Between the shoulder and elbow forks of a small robot arm stands a spacer, which this part is. It sets the arm's length and keeps the two joint axes parallel. Heights count from its lower end face.

- The forks' plates, each 1.5 mm thick, bear at 0 and at 30 mm.
- Each plate has an 8.3 mm hole in the middle, four 2.9 mm holes on a 14 mm circle at 45° for M2.5 × 6 screws, and two slots on a 17 mm circle at 0° and 180° for grooved pins, 2 mm across and 6 mm long.
- The pins may not stand proud of the plates.
- The narrower plate is 25 mm wide.
- Bending: 2.45 N m with the shoulder stalled. Twist: 1.67 N m with the base stalled.
- Seen from outside; 2,000 a year.

The end faces must be parallel and the pilots concentric, so I turn the piece from 6061 bar.

The body is 21 mm across with a 6 mm bore. Collars of 23.5 mm widen both ends, where the plates bear, and still fit the 25 mm plate. Stress isn't what sizes it: at the weakest section, among the screw and pin holes, 2.45 N m gives about 3 MPa.

Each end has an 8 mm pilot, 1.2 mm high. It is shorter than the plate is thick, so the screws clamp the plate against the collar. The M2.5 threads run 6 mm deep for 4.5 mm of screw.

The pins take the twist: 1,670 / 17 = 98 N each, or 31 MPa in shear. Their holes are 2 mm wide for 4.8 mm, then narrow to 1.8 mm, which leaves 1.2 mm of pin standing in the plate's slot. The tube is anodised black.

The part in FreeCAD (millimetres):

```python
"""Upper arm tube."""

import math
import FreeCAD as App
import Part
from FreeCAD import Vector

HORN_PCD = 14
TUBE_D, COLLAR_D, COLLAR_L, TUBE_BORE = 21, 23.5, 4.5, 6
PILOT_D = 8
PILOT_L = 1.2
TUBE_THREAD_L, TUBE_DRILL_L = 6, 8
DOWEL_D = 2
DOWEL_L = 6
DOWEL_PCD = 17
DOWEL_DRILL_D, DOWEL_DRILL_L = 1.8, 6
UPPER_TUBE_L = 30


def on_circle(d, first=0, count=4):
    return [(d / 2 * math.cos(a), d / 2 * math.sin(a)) for a in (math.radians(first + 360 * k / count) for k in range(count))]


TUBE_SCREWS, DOWELS = on_circle(HORN_PCD, 45), on_circle(DOWEL_PCD, 0, 2)


def tube_profile(length):
    """Radius and height, from the lower pilot to the upper one."""
    step = (COLLAR_D - TUBE_D) / 2
    half = [(PILOT_D / 2 - 0.3, -PILOT_L), (PILOT_D / 2, 0.3 - PILOT_L), (PILOT_D / 2, 0), (COLLAR_D / 2 - 0.3, 0),
            (COLLAR_D / 2, 0.3), (COLLAR_D / 2, COLLAR_L), (TUBE_D / 2, COLLAR_L + step)]
    return half + [(r, length - z) for r, z in half[::-1]]


length = UPPER_TUBE_L

profile = [(TUBE_BORE / 2, -PILOT_L), *tube_profile(length), (TUBE_BORE / 2, length + PILOT_L)]
points = [Vector(r, 0, z) for r, z in profile]
face = Part.Face(Part.makePolygon(points + points[:1]))
part = face.revolve(Vector(0, 0, 0), Vector(0, 0, 1), 360)

for z, inward in ((length, Vector(0, 0, -1)), (0, Vector(0, 0, 1))):
    for x, y in TUBE_SCREWS:
        part = part.cut(Part.makeCylinder(2.5 / 2, TUBE_THREAD_L, Vector(x, y, z), inward))
        part = part.cut(Part.makeCylinder(2.05 / 2, TUBE_DRILL_L, Vector(x, y, z), inward))
    for x, y in DOWELS:
        part = part.cut(Part.makeCylinder(DOWEL_D / 2, DOWEL_L - PILOT_L, Vector(x, y, z), inward))
        part = part.cut(Part.makeCylinder(DOWEL_DRILL_D / 2, DOWEL_DRILL_L, Vector(x, y, z), inward))

result = part
Part.show(result)
```
